Near the left tip of a drone's wing, two thin skins need support between the last two ribs.

- Datum: the leading edge at the inner rib, on the chord plane. The ribs' facing surfaces are 108 mm apart.
- The wing there is about 39 mm thick with a chord of 282 mm, falling to 38 and 272 mm at the outer rib. The leading edge runs 4 mm aft. Each skin is 0.9 mm thick and is bonded to this piece.
- A 25 mm spar crosses 69.5 mm aft and 2 mm up, sloping down 1 mm. It must slide freely.
- A 3 mm hinge wire ends inside this bay, 217.5 mm aft and 3 mm up. It is pushed in from the tip, through the whole bay.
- A lead to the tip may pass 170 mm aft.
- The skins' seam at the leading edge needs backing.
- Air load on the bay: about 33 N at 3.8 g.
- Up to 45 °C in sun; low mass.
- 60 a year.

With only 33 N on the bay, the core's task is to hold the skins' shape at little mass. It is routed from a block of rigid polyurethane foam of 150 kg/m³, which needs no mould and bonds well to the skins.

Seven slots run right through from top to bottom and leave webs 4 mm thick. No slot is wider than about 37 mm, so the 0.9 mm skin has short spans. Walls of 4 mm close the ends beside the ribs. The slots' corners have a 6.5 mm radius, so a stout cutter reaches through the depth.

The first 11 mm behind the leading edge stay solid and back the skins' seam. The core ends at about 90% of the chord, before the section gets too thin to cut well.

The spar's bore is 25.5 mm, so the spar can slide as the skins grow with heat. A 12 mm bore leaves a way for a lead, and a 4 mm one clears the hinge wire.

The part in CadQuery (millimetres):

```python
"""Left tip core, drawn in its place in the aircraft: x runs outboard, y aft and z up. The brief's datum lies at x = 1604, y = 70.5, z = 408."""

import math
import cadquery as cq

BOND = 0.2  # glue line against a shell
RIM = 0.05  # glue line at a shell's trimmed edge, or under a flange
CHORD_Z = 408  # the wing's chord plane, and the chine from the wing aft
ROOT_X = 250  # where the wings plug on
PLY_THIN = 3
SKIN = 0.9
TIP_X = 1715  # where the skins end
WING_ROOT = (15, 400, 43, 11)  # leading edge, chord, height above and depth below the chord plane
WING_TIP = (75, 272, 20, 18)
TRAILING = 0.6  # half the thickness of a trailing edge
AILERON_X = (950, 1275, 1600)  # inner end, middle hinge, outer end
HINGE_Y, HINGE_Z, HINGE_WIRE = 288, 411, 3
END_GAP = 1  # beside a control surface
SPAR_Y = 140
SPAR_Z = (424, 409)
SPAR_D = 25
LOOM_Y, LOOM_PITCH, SIGNAL_DUCT = 222, 38, 12
DUCT_Y = LOOM_Y + LOOM_PITCH / 2
CORE_PLAY, CORE_CHORD = 0.5, 0.9
WEBS_Y, WEB_T, WEB_PITCH, WEB_NOSE, CELL_R = (81, 120, 156, 190, 228, 264, 298), 4, 43, 9, 6.5  # in the foam cores; a wider gap is split by one more web
RIB_X = {"outer hinge": AILERON_X[2] + END_GAP + PLY_THIN / 2, "tip": TIP_X - PLY_THIN / 2}


def spline(points):
    return cq.Edge.makeSpline(points, parameters=list(range(len(points))))


def foil_at(u, chord, height, side, inset=0.0):
    """A point (y, z) of the upper (1) or lower (-1) surface at the share u of the chord. The lower one is fullest further forward."""
    def point(u):
        v = u if side > 0 else u ** 0.8
        full = 10 * (0.2969 * math.sqrt(v) - 0.126 * v - 0.3516 * v ** 2 + 0.2843 * v ** 3 - 0.1036 * v ** 4)  # NACA four-digit thickness
        return cq.Vector(u * chord, height * full + TRAILING * u)

    way = (point(u * 1.001) - point(u * 0.999)).normalized() if u else cq.Vector(0, 1)
    p = point(u) + cq.Vector(way.y, -way.x) * inset
    return p.x, side * p.y


def foil_run(x, lead, chord, height, side, inset=0.0, upto=1.0):
    """One surface of a section at x, from the leading edge aft."""
    shares = [upto * (1 - math.cos(math.pi / 2 * k / 20)) for k in range(21)]
    return [cq.Vector(x, lead + a, CHORD_Z + b) for a, b in (foil_at(u, chord, height, side, inset) for u in shares)]


def wing_row(x):
    share = (x - ROOT_X) / (TIP_X - ROOT_X)
    return (x, *(a + (b - a) * share for a, b in zip(WING_ROOT, WING_TIP)))


def wing_section(row, inset=0.0, upto=1.0):
    x, lead, chord, above, below = row
    upper = foil_run(x, lead, chord, above, 1, inset, upto)
    lower = foil_run(x, lead, chord, below, -1, inset, upto)
    return cq.Wire.assembleEdges([spline(upper), cq.Edge.makeLine(upper[-1], lower[-1]), spline(lower[::-1])])


def spar_z(x):
    return SPAR_Z[0] + (SPAR_Z[1] - SPAR_Z[0]) * (x - ROOT_X) / (TIP_X - ROOT_X)


def duct_z(x):
    """The duct for the aileron's and the pitot probe's leads, outboard of the boom."""
    return spar_z(x) + 1


def core_limits():
    """Its inner and outer end, and its back."""
    inner = RIB_X["outer hinge"] + PLY_THIN / 2 + RIM
    outer = RIB_X["tip"] - PLY_THIN / 2 - RIM
    _, lead, chord, *_ = wing_row(outer)
    return inner, outer, round(lead + CORE_CHORD * chord)


def core_bores():
    """For the spar, the leads and the hinge wire: from, to and diameter."""
    inner, outer, _ = core_limits()
    return [
        (cq.Vector(inner, SPAR_Y, spar_z(inner)), cq.Vector(outer, SPAR_Y, spar_z(outer)), SPAR_D + CORE_PLAY),
        (cq.Vector(inner, DUCT_Y, duct_z(inner)), cq.Vector(outer, DUCT_Y, duct_z(outer)), SIGNAL_DUCT),
        (cq.Vector(inner, HINGE_Y, HINGE_Z), cq.Vector(outer, HINGE_Y, HINGE_Z), HINGE_WIRE + 1),
    ]


def core_cells():
    """The slots between its webs, seen from above; the tubes and the leads lie in them."""
    inner, outer, back = core_limits()
    ends, least = (inner + WEB_T, outer - WEB_T), 2 * CELL_R + WEB_T + 1
    nose = [wing_row(x)[1] + WEB_NOSE for x in ends]
    webs = [nose]
    for y in [*(y for y in WEBS_Y if nose[1] + least < y < back - least), back - WEB_T / 2]:
        if y - webs[-1][0] > WEB_PITCH:
            webs.append([(ahead + y) / 2 for ahead in webs[-1]])
        webs.append([y, y])
    return [
        [(x, y + WEB_T / 2) for x, y in zip(ends, front)] + [(x, y - WEB_T / 2) for x, y in zip(ends, rear)][::-1]
        for front, rear in zip(webs, webs[1:])
    ]


def core():
    """Rigid polyurethane foam, 150 kg/m3, slotted to a row of shear webs. Bonded to them, a skin stays smooth to a strain of 0.2%, and this bay's is under 0.05% at 5 g;
    the core's nose backs the skins' seam at the leading edge"""
    inner, outer, back = core_limits()
    sections = [wing_section(wing_row(x), SKIN + BOND, CORE_CHORD + 0.03) for x in (inner, outer)]
    foam = cq.Workplane(obj=cq.Solid.makeLoft(sections, True))
    foam = foam.cut(
        cq.Workplane("XY", origin=(inner - 1, back, CHORD_Z - 60)).box(outer - inner + 2, 60, 120, centered=False)
    )
    for corners in core_cells():
        cell = (
            cq.Workplane("XY", origin=(0, 0, CHORD_Z - 60))
            .polyline(corners).close()
            .extrude(120)
            .edges("|Z").fillet(CELL_R)
        )
        foam = foam.cut(cell)
    for start, end, d in core_bores():
        way = end - start
        bore = cq.Workplane(cq.Plane(origin=(start + end) * 0.5, normal=way)).circle(d / 2).extrude((way.Length + 1) / 2, both=True)
        foam = foam.cut(bore)
    return foam


result = core()
```
